We need the ring that frames each eye of a robot fish and holds its window. Measure from the window's axis and the front edge of its rim. The window is a disc 32 mm across and 2 mm thick at the rim, with a dome in front. The ring sits in a round pocket of the head, 39.2 mm across, whose floor lies 4.2 mm behind that front edge and whose centre is 2.2 mm above the window's axis. A rangefinder looks out through a 27 mm hole in the pocket's floor, on the window's axis; keep that view clear. Both sides are flooded, so there is no pressure on it, only knocks and pool water. One shape should serve left and right. 200 a year.

The pocket and the window are not concentric, so the ring is a leaning cone. It starts 39 mm across on the pocket's floor, 2.2 mm off the window's axis, and narrows to 34 mm, centred on the window, at the front. Its side swells a little on the way: at half depth it is still 37.8 mm across, 1.54 mm off the axis. The 0.1 mm all round at the pocket's floor is for adhesive. At the ring's lowest point the swell leaves under 0.05 mm, less than sintering scatters, so a ring that binds there is sanded until it drops in.

A recess 32.2 mm across and 2 mm deep takes the window with its rim flush. Behind it a 27 mm opening leaves a ledge 2.6 mm wide to bond against, and blocks none of the rangefinder's view. The lip round the window is 0.9 mm thick at the front, which is enough because it carries no pressure.

At 200 a year a leaning form like this is cheapest sintered in PA12: no mould, no second chucking. The form is symmetrical about its upright plane, so the same piece fits either eye.

The model, in CadQuery:

```python
"""Eye bezel."""

import cadquery as cq

EYE_D = 32
EYE_T = 2
EYE_OPENING = 27
BEZEL_D, BEZEL_TOP_D, BEZEL_T, BEZEL_SHIFT = 39, 34, 4.2, 2.2
BOND = 0.1

sections = [
    cq.Wire.makeCircle(d / 2, cq.Vector(0, shift, z), cq.Vector(0, 0, 1))
    for z, d, shift in (
        (-BEZEL_T, BEZEL_D, BEZEL_SHIFT),
        (-BEZEL_T / 2, BEZEL_D - 1.2, 0.7 * BEZEL_SHIFT),
        (0, BEZEL_TOP_D, 0),
    )
]

bezel = (
    cq.Workplane(obj=cq.Solid.makeLoft(sections))
    .cut(cq.Workplane("XY").circle(EYE_D / 2 + BOND).extrude(-EYE_T))
    .cut(cq.Workplane("XY").circle(EYE_OPENING / 2).extrude(1.5 * BEZEL_T, both=True))
)

result = bezel
```
